M6 bolts pass upward through an aircraft's hollow tail booms, to hold them to the wing and the fins to them. Tightening such a bolt would squash the boom. Design what prevents that.

- Boom: an aluminium box 30 mm wide and 70 mm high, with a 1 mm wall.
- Holes on the bolt's axis: 10.2 mm in the lower wall, 6.6 mm in the upper one.
- The bolt's head, 10 mm across, is below. The wing or fin lies on top.
- Cables 3 mm thick run inside, 10 mm to either side of the axis.
- The tail pulls at a bolt with up to 2.8 kN, so each is tightened to 4 kN.
- It must go in from outside, through the lower hole.
- Outdoor use. Eight per aircraft, 96 a year.

The clamp force needs a stiff path from the bolt's head to the upper wall. A tube round the bolt gives it, and 10 mm outside fits the lower hole and leaves the cables 3.5 mm.

The tube reaches 69 mm up from the boom's underside, exactly to the inside of the upper wall. That wall is then clamped between tube and wing, and the box's sides carry none of the force. This holds only if the tube is not short: at 0.3 mm under, which ordinary tolerances on tube and box allow, the bolt would bend the lower wall in by as much before the tube bears. So each tube is turned to the depth measured through its own hole, from the boom's underside to the inside of the upper wall, and 0 to 0.1 mm over; 69 mm is the nominal length. The smallest area is at the chamfered top: π/4 × (9² − 6.6²) = 29 mm². Four kilonewtons make 136 MPa there, which suits 6061-T6.

A flange 14 mm across and 2 mm thick stops the tube at the lower wall and gives the bolt's head a full seat. The part is turned from bar. Its 6.6 mm bore is 71 mm long, so it is drilled from both ends to limit drift.

The model, in build123d:

```python
"""Boom sleeve."""

from functools import cache
from build123d import *

CLEAR = {3: 3.4, 4: 4.5, 5: 5.5, 6: 6.6, 10: 10.5, 12: 12.2, 16: 16.5}
BOOM_H = 70
BOOM_WALL = 1
BOOM_SLEEVE = 10
SLEEVE_RIM = 14
SLEEVE_FLANGE = 2
LEAD_IN = 0.5


def turned(*points):
    """A profile of (radius, z) points, to revolve about Z."""
    return Face(Wire.make_polygon([(r, 0, z) for r, z in points]))


@cache
def make_boom_sleeve():  # keeps a bolt from crushing the boom
    r, high = BOOM_SLEEVE / 2, BOOM_H - BOOM_WALL
    with BuildPart() as sleeve:
        revolve(turned((CLEAR[6] / 2, -SLEEVE_FLANGE), (SLEEVE_RIM / 2, -SLEEVE_FLANGE), (SLEEVE_RIM / 2, 0), (r, 0), (r, high - LEAD_IN), (r - LEAD_IN, high), (CLEAR[6] / 2, high)), Axis.Z)
    return sleeve.part


result = make_boom_sleeve()
```
